A feeler arm is bolted up under the steering plate of a mobile robot, and this piece joins the arm's tube to that plate. Measured outwards from the steering axis, the plate is 12 mm thick, 100 mm wide at its end at 240 mm, and has M8 threads at 155 and 222 mm, 36 mm either side of the arm's centreline; the tube below is 50 mm wide and 30 high and starts at 142 mm. Someone may step on the arm with 800 N at 480 mm, and when the steering swings onto its stop the arm may see about 860 N m sideways. The arm must come off for repair; 150 a year.

Bolting the tube straight on would crush it, so it is welded under a flat flange. This is 8 mm S235, 105 x 100 mm with rounded corners, laser-cut and powder coated with the arm.

It starts at 135 mm, 7 mm before the tube, which leaves room for a weld across the tube's end. It ends with the steering plate at 240 mm. Four 9 mm holes match the threads; a 13 mm screw head there stands 4.5 mm clear of the tube's side, enough for the fillet.

A step on the arm levers the flange about its inner edge: 800 x 345 mm, shared by distance, pulls each outer bolt with about 1.5 kN. The sideways blow is harder. At 49 mm from the pattern's centre the moment alone puts 860 / (4 x 0.049) = 4.4 kN of shear on each bolt, or 120 MPa in an M8 thread.

The model, in CadQuery:

```python
"""Arm flange."""

import cadquery as cq

ARM_FLANGE, ARM_FLANGE_T, ARM_BOLTS = (135, 240, 50), 8, [(155, -36), (155, 36), (222, -36), (222, 36)]
CLEAR = {3: 3.4, 4: 4.5, 5: 5.5, 6: 6.6, 8: 9, 10: 11, 12: 13}

start, end, half = ARM_FLANGE
flange = (
    cq.Workplane("XY")
    .center((start + end) / 2, 0)
    .rect(end - start, 2 * half)
    .extrude(ARM_FLANGE_T)
    .edges("|Z")
    .fillet(8)
)
holes = cq.Workplane("XY").pushPoints(ARM_BOLTS).circle(CLEAR[8] / 2).extrude(ARM_FLANGE_T)

result = flange.cut(holes)
```
